Users fill a benchtop steam autoclave by pouring water from a jug through a round hole in the cabinet's top. The hole needs a lining that leads the water into the reservoir below.

- The hole is 86.5 mm across, in 1 mm painted steel sheet. Its cut edge must be covered, and hands and jugs will touch the part.
- Below the hole stands a soft rubber sleeve, fixed to the reservoir. Its bore is 84.6 mm, and it reaches from 1 to 13 mm below the sheet's upper face. It must seal on the part, so that no water or vapour gets into the cabinet.
- The part goes in last, from above, when nothing underneath can be reached.
- Keep the opening as wide as the hole allows. Service staff also reach through it with a hook to test a valve.
- Steam at up to 100 °C may rise through it.
- We need 400 a year.

The rubber sleeve can seal and hold at once, so the collar needs no screws or clips and is simply pushed in. Its spigot tapers from 86 to 85.5 mm across, so the 84.6 mm sleeve is stretched by about 0.5 to 0.7 mm all round. The spigot is 14 mm long and reaches past the sleeve's 12 mm gripping band. A square lower end would be 0.9 mm wider than the sleeve's bore, so it could catch on the sleeve's rim and fold it inward, where nobody can reach to set it right, and the joint would leak. The lower outer edge therefore has a chamfer of 1 mm at 45 degrees: the end is 83.5 mm across and enters freely, with 0.55 mm to spare all round, and the chamfer lies wholly below the gripping band.

It is injection moulded in polypropylene, which stands hot water and steam at 100 °C. The wall is about 2.35 mm nearly everywhere on the spigot, which leaves an opening of 80.8 mm at its narrowest. The bore and the outside both narrow downward by about 1 degree. The core therefore leaves upward and the cavity downward, without slides.

On top is a flange 106 mm across and 3 mm thick. It rests on the sheet and covers the cut edge by nearly 10 mm. Its upper edges are rounded, 2 mm inside and 1.5 mm outside, for hands and jugs.

The model, in CadQuery:

```python
"""Filler collar."""

import cadquery as cq

FILLER_D = 86
COLLAR_H = 14
LEAD_IN = 1  # chamfer that leads the spigot into the rubber sleeve

r = FILLER_D / 2
profile = (
    cq.Sketch()
    .polygon(
        [
            (r, 0),
            (r + 10, 0),
            (r + 9.9, 3),
            (r - 2.3, 3),
            (r - 2.6, -COLLAR_H),
            (r - 0.25 - LEAD_IN, -COLLAR_H),
            (r - 0.25, LEAD_IN - COLLAR_H),
            (r, 0),
        ]
    )
    .vertices(cq.selectors.NearestToPointSelector((r + 9.9, 3, 0)))
    .fillet(1.5)
    .reset()
    .vertices(cq.selectors.NearestToPointSelector((r - 2.3, 3, 0)))
    .fillet(2)
    .reset()
)

result = cq.Workplane("XZ").placeSketch(profile).revolve(360, (0, 0, 0), (0, 1, 0))
```
